After a fuse body has been filled with quartz sand, its filling hole has to be shut for good. The closure must hold against vibration and the burst of pressure when the fuse blows. It can be reached only from outside, and the sand is already behind it.

Take the hole's centre on the plate's outer face as datum. The hole is 4.4 mm in diameter and 2.7 mm deep in all: 1.5 mm of aluminium sheet plus a collar on the inside. Its mouth is countersunk at 90° to 5.2 mm. Behind the collar is loose sand, which gives way when pushed. A copper part lies to one side, 4.25 mm from the hole's axis, and must not be touched. Outside, stay lower than the neighbouring screw heads, which stand 2.4 mm high.

The plate runs at about 100 °C. We fill 200,000 bodies a year, one hole each.

Interference alone could creep loose in warm aluminium, so I want a lock behind the collar, made from outside. A hollow cup allows it: a split punch goes in and swells a ring.

Brass C260 draws and swells well, if the cup is annealed in between: drawing hardens it, and the ring stretches it by 13%. The cup is drawn from a 0.3 mm disc, with inner bottom and under-flange radii of 0.6 mm, two thicknesses. The countersink takes most of the radius under the flange, so the 7 mm flange can be pressed flat and stands only 0.3 mm proud.

The body is 4.5 mm across, a 0.1 mm press fit that holds the cup while it is swelled. The ring starts where the collar ends, 2.7 mm down, and stands out 0.3 mm all round, to 5.1 mm. That leaves 1.7 mm to the copper part. A depth of 5 mm fits the ring between the collar and the cup's bottom curve.

The pressure it holds is to be tested.

The model, in CadQuery:

```python
"""Plug."""

from math import sqrt
import cadquery as cq

PLATE_T = 1.5
FILL_D = 4.4
COLLAR_H = 1.2
FLANGE_D, PLUG_T, PLUG_R, PLUG_TIGHT = 7, 0.3, 0.6, 0.1
PLUG_DEPTH, RING_H, RING_R = 5, 0.3, 0.7  # a ring, swelled out behind the collar, locks the plug in


def plug_form(wall, reach, depth=PLUG_DEPTH, swelled=True):
    """All that lies above the plug's outer skin (wall 0) or its inner skin (wall PLUG_T), out to the radius reach."""
    r, sunk = (FILL_D + PLUG_TIGHT) / 2 - wall, RING_R - RING_H
    profile = (
        cq.Sketch()
        .polygon([
            (0, wall - depth), (r, wall - depth), (r, wall), (reach, wall),
            (reach, depth), (0, depth), (0, wall - depth),
        ])
        .vertices(cq.selectors.NearestToPointSelector((r, wall - depth, 0)))
        .fillet(PLUG_R + PLUG_T - wall)
        .reset()
        .vertices(cq.selectors.NearestToPointSelector((r, wall, 0)))
        .fillet(PLUG_R + wall)
        .reset()
    )
    if swelled:
        ring = (r + wall - sunk, -PLATE_T - COLLAR_H - sqrt(RING_R ** 2 - sunk ** 2))
        profile = profile.push([ring]).circle(RING_R - wall).reset().clean()
    return cq.Workplane("XZ").placeSketch(profile).revolve(360, (0, 0, 0), (0, 1, 0))


depth = PLUG_DEPTH
swelled = True

plug = plug_form(0, FLANGE_D / 2, depth, swelled).cut(plug_form(PLUG_T, FLANGE_D, depth, swelled))

result = plug
```
